Each of the three belt drives on our plasma gantry swings on a pivot, and a spring on a long M6 bolt pulls its pinion into the rack. The bolt needs a fixed point to screw into, and that is this part.

It stands on a flat metal face with two M4 threads, 19 mm apart. The bolt runs parallel to that face, 16 mm above it, midway between the threads and square to the line that joins them. A thin locknut, 3 mm high, is tightened on the side where the bolt comes in; the next part on that side is 12 mm away. A plate swings 38 mm above the face, so leave 5 mm under it, screw heads included.

The spring pulls with 225 N. When a drive stalls, the bolt takes up to 360 N. The place is enclosed and slightly dusty. That makes 1,500 a year.

A small block is enough: 12 × 30 mm flat bar in 6061, sawn to 23 mm, then drilled and tapped in a jig. Nothing needs milling.

The M6 thread goes through the 12 mm width, 16 mm above the seat. That gives two diameters of thread in aluminium, and 4 mm of metal stays above it. The locknut has a flat face to bear on.

Two 4.5 mm holes run down through the block, 19 mm apart, for M4 screws into the seat. They pass the bolt's thread with more than 4 mm of wall.

At stall, 360 N at 16 mm tries to tip the block over its 12 mm base. With the screws in the middle of that base, they share 360 × 16 / 6 = 960 N, or 480 N each, which M4 screws hold easily. Block and 4 mm heads stand 27 mm high, so 11 mm stay free under the swinging plate.

The part in CadQuery (millimetres):

```python
"""Spring anchor."""

import cadquery as cq

MOUNT_W = 38
BOLT_W = 22
POST_T = 12
POST_L = 30
POST_SCREW = 9.5
ANCHOR_H = 23
POST_CORNER = 1.5
CLEAR = {3: 3.4, 4: 4.5, 5: 5.5, 6: 6.6, 8: 9}
SIDES = (-1, 1)


result = (
    cq.Workplane("XY")
    .rect(POST_T, POST_L)
    .extrude(ANCHOR_H)
    .edges("|Z")
    .fillet(POST_CORNER)
    .cut(
        cq.Workplane("XY")
        .pushPoints([(0, s * POST_SCREW) for s in SIDES])
        .circle(CLEAR[4] / 2)
        .extrude(ANCHOR_H)
    )
    .cut(
        cq.Workplane("YZ", origin=(-POST_T / 2, 0, MOUNT_W - BOLT_W))
        .circle(6 / 2)
        .extrude(POST_T)
    )
)
```
